Floor, back and socket strip of a robot controller's case. Datum: left side (x), underside (z), middle plane (y, forward negative).

- Case: 504 x 270 x 369 mm. A shell closes sides and top, 500.2 mm apart inside, and is welded to this part.
- The door's plane is y = −135, its lower edge z = 81. Sockets sit below it, 20 mm further back.
- Sockets at z 34: 40 mm bodies at x 80 and 180 (M4 at ±21, ±21); 22 mm necks at 255 and 316; inlet 42 x 32 at 412 (M4 at ±28).
- Units on the back, 11.4 kg in all, M4 threads, given as x: z, at 150: 62 ± 30.5; 390: 62 ± 30.5; 140: 175 ± 38; 390: 220 ± 73; 290: 175 ± 33; 210: 258 ± 19; 465: 175 ± 35.5; 458: 295 ± 43; 248: 326 ± 21.
- Drops over 8.5 mm screw heads at x 70, y −70 and 20.
- 300 a year.

One folded sheet makes ledge, socket strip, floor and back, so the front sockets and all the units sit on the same piece and can be wired together. It is 1.9 mm DC01, cut by laser with every hole in place, then bent three times. The ledge goes first, while the sheet is still flat behind it.

The strip stands 20 mm behind the door's plane. Its ledge runs forward again at z = 80, 1 mm under the door, and closes the case there. That leaves about 78 mm of height for the sockets.

The back wall is 365 mm high, which takes the highest unit and stays under the shell's top bend. Plain 4.5 mm holes serve the units, which have their own threads. The sockets' screws need threads in thin sheet, so ten 5.4 mm holes take M4 clinch nuts.

Two 9.5 mm holes in the floor drop over the screw heads with 1 mm of play. The strip also has two slots of 26 x 5 mm.

The model, in build123d:

```python
"""Controller chassis. The ledge over the recessed strip reaches under the door, and closes the case there."""

import math
from types import SimpleNamespace as Sizes
from build123d import *

def sin(angle):
    return math.sin(math.radians(angle))


def tan(angle):
    return math.tan(math.radians(angle))


NECK, MOTOR_NECK = 22, 25  # panel devices, M22 x 1; the lift motor's socket, M25 x 1.5
CLEAR = {2: 2.4, 2.5: 2.9, 3: 3.4, 4: 4.5, 5: 5.5, 6: 6.6, 8: 9, 10: 11, 12: 13.5, NECK: 22.5, MOTOR_NECK: 25.5}
CLINCH = {4: (5.4, 7.9), 5: (6.4, 8.7)}  # self-clinching nuts: hole, body
HEAVY = Sizes(hole=40, flange=52, t=4, body=44, screw=21, back=22)  # the flanged sockets of base and controller, shell size M40
THIN = 1.9
BEND_R = 3
THIN_R = 2
BOX = Sizes(x=200, length=504, y=135, height=369, strip=74, recess=20, bearer=31.75, grip=132)
BOX_BEARER_XS = (70, BOX.length + 12)
BOX_FOOT_YS = (-70, 20)
PEG_HOLE = 9.5
BOX_SLOTS = [(285, 63), (341, 63)]
BOX_PLUGS = (80, 180)
BOX_PORTS = (255, 316)
BOX_SWITCH = 412
BOX_PLUG_Z = 34
INLET = Sizes(w=42, h=32, flange=(66, 44), screw=28)  # the mains inlet's cut-out and screws
BOX_UNITS = {"supply": (150, 62, 270, 85, 85), "computer": (390, 62, 170, 85, 70), "safety": (140, 175, 200, 100, 50),
             "lift": (390, 220, 70, 170, 130), "contactor": (290, 175, 55, 90, 90), "auxiliary": (210, 258, 220, 62, 41),
             "breakers": (465, 175, 64, 95, 70), "chopper": (458, 295, 60, 110, 80), "battery": (248, 326, 195, 66, 130)}
CUT = Mode.SUBTRACT


def outline(points):
    """A face through points (x, y); a third number breaks that corner: a chamfer, or if negative a radius."""
    edges, ends = [], []
    for before, here, after in zip([points[-1], *points], points, [*points[1:], points[0]]):
        corner, size = Vector(*here[:2]), here[2] if len(here) > 2 else 0
        back, on = ((Vector(*p[:2]) - corner).normalized() for p in (before, after))
        half = back.get_angle(on) / 2
        leg = size if size >= 0 else -size / tan(half)
        ends.append((corner + back * leg, corner + on * leg))
        if size > 0:
            edges.append(Edge.make_line(*ends[-1]))
        elif size < 0:
            crown = corner + (back + on).normalized() * -size * (1 / sin(half) - 1)
            edges.append(Edge.make_three_point_arc(ends[-1][0], crown, ends[-1][1]))
    edges += [Edge.make_line(a[1], b[0]) for a, b in zip(ends, [*ends[1:], ends[0]]) if (a[1] - b[0]).length > 1e-6]
    return Face(Wire(edges))


def revolved(points):
    """The solid that a half section (r, z) sweeps about z."""
    return Solid.revolve(Plane.XZ * outline(points), 360, Axis.Z)


def turned(points, mode=Mode.ADD):
    add(revolved(points), mode=mode)


def sleeve(inside, outside, z0, z1, mode=Mode.ADD, edge=0):
    turned([(inside / 2, z0, edge), (outside / 2, z0, edge), (outside / 2, z1, edge), (inside / 2, z1, edge)], mode)


def drilled(d, depth):
    sleeve(0, d, -depth, 0, CUT)


def corners(x, y):
    return [(-x, -y), (x, -y), (x, y), (-x, y)]


def strip(path, t, radius=BEND_R):
    """The section of a folded sheet: path is one face, and the metal lies to its left."""
    points = [Vector(*p) for p in path]
    ways = [(b - a).normalized() for a, b in zip(points, points[1:])]
    lefts = [Vector(-w.Y, w.X) for w in ways]
    near, far = [path[0]], [tuple(points[0] + lefts[0] * t)[:2]]
    for k in range(1, len(path) - 1):
        outside = ways[k - 1].cross(ways[k]).Z > 0
        mitre = points[k] + (lefts[k - 1] + lefts[k]) * (t / (1 + lefts[k - 1].dot(lefts[k])))
        near.append((*path[k], -radius - t * outside))
        far.append((mitre.X, mitre.Y, -radius - t * (not outside)))
    return outline([*near, path[-1], tuple(points[-1] + lefts[-1] * t)[:2], *far[::-1]])


def along_y(face, y0, y1, mode=Mode.ADD):
    extrude(Pos(0, y0, 0) * (Plane.XZ * face), y1 - y0, dir=(0, 1, 0), mode=mode)


def along_x(face, x0, x1, mode=Mode.ADD):
    extrude(Pos(x0, 0, 0) * (Plane.YZ * face), x1 - x0, dir=(1, 0, 0), mode=mode)


def rounded(w, h, r):
    return outline([(x, y, -r) for x, y in corners(w / 2, h / 2)])


HEAVY_SCREWS = corners(HEAVY.screw, HEAVY.screw)
FACING_FRONT = Rot(90, 0, 0)
FACING_BACK = Rot(-90, 0, 0)
INLET_SCREWS = [(-INLET.screw, 0), (INLET.screw, 0)]
STRIP_Y = BOX.recess - BOX.y
BOX_TOP = BOX.height - THIN - THIN_R  # of what stands inside the shell
STRIP_SEATS = [Pos(x, STRIP_Y, BOX_PLUG_Z) * FACING_FRONT for x in (*BOX_PLUGS, *BOX_PORTS, BOX_SWITCH)]
STRIP_SCREWS = [STRIP_SEATS[k] * Pos(at) for k, spots in ((0, HEAVY_SCREWS), (1, HEAVY_SCREWS), (4, INLET_SCREWS)) for at in spots]
UNIT_SCREWS = [(x, z + side * (h / 2 - 12)) for x, z, _, h, _ in BOX_UNITS.values() for side in (-1, 1)]

b, ledge = BOX, BOX.strip + 6 - THIN
with BuildPart() as chassis:
    along_x(strip([(-b.y, ledge), (STRIP_Y, ledge), (STRIP_Y, 0), (b.y, 0), (b.y, BOX_TOP)], THIN, THIN_R), THIN, b.length - THIN)
    for d, seats in ((HEAVY.hole, STRIP_SEATS[:2]), (CLEAR[NECK], STRIP_SEATS[2:4]), (CLINCH[4][0], STRIP_SCREWS)):
        with Locations(*seats):
            drilled(d, THIN)
    along_y(Pos(BOX_SWITCH, BOX_PLUG_Z) * rounded(INLET.w, INLET.h, 2), STRIP_Y, STRIP_Y + THIN, CUT)
    for at in BOX_SLOTS:
        along_y(Pos(at) * rounded(26, 5, 2.5), STRIP_Y, STRIP_Y + THIN, CUT)
    with Locations(*[(BOX_BEARER_XS[0], y, THIN) for y in BOX_FOOT_YS]):
        drilled(PEG_HOLE, THIN)
    with Locations(*[Pos(x, b.y, z) * FACING_BACK for x, z in UNIT_SCREWS]):
        drilled(CLEAR[4], THIN)

result = chassis.part
```
